Children should see the wheel turn through the side of a floor robot, without getting a finger to it. The cover sits in a round seat 24.2 mm across and 1 to 1.9 deep, round a hole of 21.7. Measured from the seat's floor and centre, two ribs that border the hole in front and behind have their inner edges 4.26 mm deep, where the hole is 21.6 across, and slots 2.2 wide at top and bottom reach out to a radius of 11.9. The wheel's hub, 7.4 across, ends 4.6 deep and can shift 1.5 mm fore and aft; further out, its studs begin 6.8 deep. Small hands will pick at the cover and try to turn it. With one on each side, that makes 40,000 a year.

Clear teal polycarbonate lets the wheel show and bends far enough for a snap fit, so the cover goes in from outside without screws. The disc is 24 × 1.2 mm with a 0.4 mm round on its rim, which leaves little for a fingernail.

Two legs, 4 wide and 1 thick, reach through the hole. Their barbs catch at 4.3 mm, just behind the ribs. On the way in each leg bends by 0.35 mm, a strain of 1.5 × 1 × 0.35 / 4.3² = 2.8%, which polycarbonate stands for a single fitting if the leg's root is round. At a sharp corner the leg could crack and let the cover come off, so each root has a 0.4 mm round on the leg's inner and outer face. The outer round reaches 0.25 mm past the hole's edge, so the seat's designer is asked for a 0.4 mm chamfer on that edge, 5 mm long, in front and behind. Without it the rounds would hold the disc 0.09 mm off its seat, and the barbs, which have 0.04 mm to spare, would not catch. The tips end 5.5 deep, 1.3 short of the studs.

If the disc turned, the barbs would leave their ribs. Two keys, 2 mm wide and 1.4 deep, sit in the slots and prevent it. Two small slides in the mould free the barbs.

CAD program (CadQuery, mm):

```python
"""Hub window. Its inner face lies on the seat's floor at z = 0; +z looks outward, so depths run toward -z, and x runs fore and aft.
Two legs snap behind the ribs beside the hole, and two keys keep them there."""

import math
import cadquery as cq

SIDES = (1, -1)  # top, bottom
DRAFT = 1
WINDOW_D, WINDOW_X, WINDOW_T, WINDOW_HOLE, WINDOW_CATCH = 24, 78.2, 1.2, 21.6, 72.8
WINDOW_LEG, WINDOW_LEG_W, WINDOW_BARB, WINDOW_KEY = 1, 4, 0.35, (2, 1.4)
WINDOW_ROOT = 0.4  # round at the legs' roots; the hole's edge needs a chamfer of that size beside them
WINDOW_BARB_Z = WINDOW_CATCH - 0.1 - WINDOW_X + WINDOW_T
WINDOW_TIP_Z = WINDOW_BARB_Z - 1.2


def lean(height, degrees=DRAFT):
    return abs(height) * math.tan(math.radians(degrees))


def rib(x0, x1, y0, y1, root, tip, draft=DRAFT):
    """A drafted rib or pocket with that rectangle at its tip."""
    width, depth, g = abs(x1 - x0), abs(y1 - y0), lean(tip - root, draft)
    return (
        cq.Workplane("XY", origin=((x0 + x1) / 2, (y0 + y1) / 2, root))
        .rect(width + 2 * g, depth + 2 * g)
        .workplane(offset=tip - root)
        .rect(width, depth)
        .loft(ruled=True)
    )


def turned(outline):
    """A solid of revolution about z, from its points (radius, height)."""
    return cq.Workplane("XZ").polyline(outline).close().revolve(360, (0, 0, 0), (0, 1, 0))


outer, catch = WINDOW_HOLE / 2 - 0.1, WINDOW_BARB_Z
tip, barb = WINDOW_TIP_Z, WINDOW_HOLE / 2 + WINDOW_BARB
leg = [(outer - WINDOW_LEG, 0), (outer, 0), (outer, catch), (barb, catch), (barb, catch - 0.2), (outer - 0.2, tip), (outer - WINDOW_LEG + 0.06, tip)]

part = cq.Workplane("XY").circle(WINDOW_D / 2).extrude(WINDOW_T).faces(">Z").edges().fillet(0.4)
part = part.union(turned(leg))  # a whole ring, which is rounded at its root and then cut down to the two legs
part = (
    part.edges("%CIRCLE")
    .filter(lambda edge: abs(edge.Center().z) < 0.01 and edge.radius() < outer + 0.1)
    .fillet(WINDOW_ROOT)
)
part = part.cut(
    cq.Workplane("XY")
    .pushPoints([(0, way * (20 + WINDOW_LEG_W / 2) / 2) for way in SIDES])
    .rect(40, 20 - WINDOW_LEG_W / 2)
    .extrude(-10)
)
for way in SIDES:
    part = part.union(rib(-WINDOW_KEY[0] / 2, WINDOW_KEY[0] / 2, way * (outer - 0.4), way * (WINDOW_D / 2 - 0.3), 0, -WINDOW_KEY[1]))

result = part
```
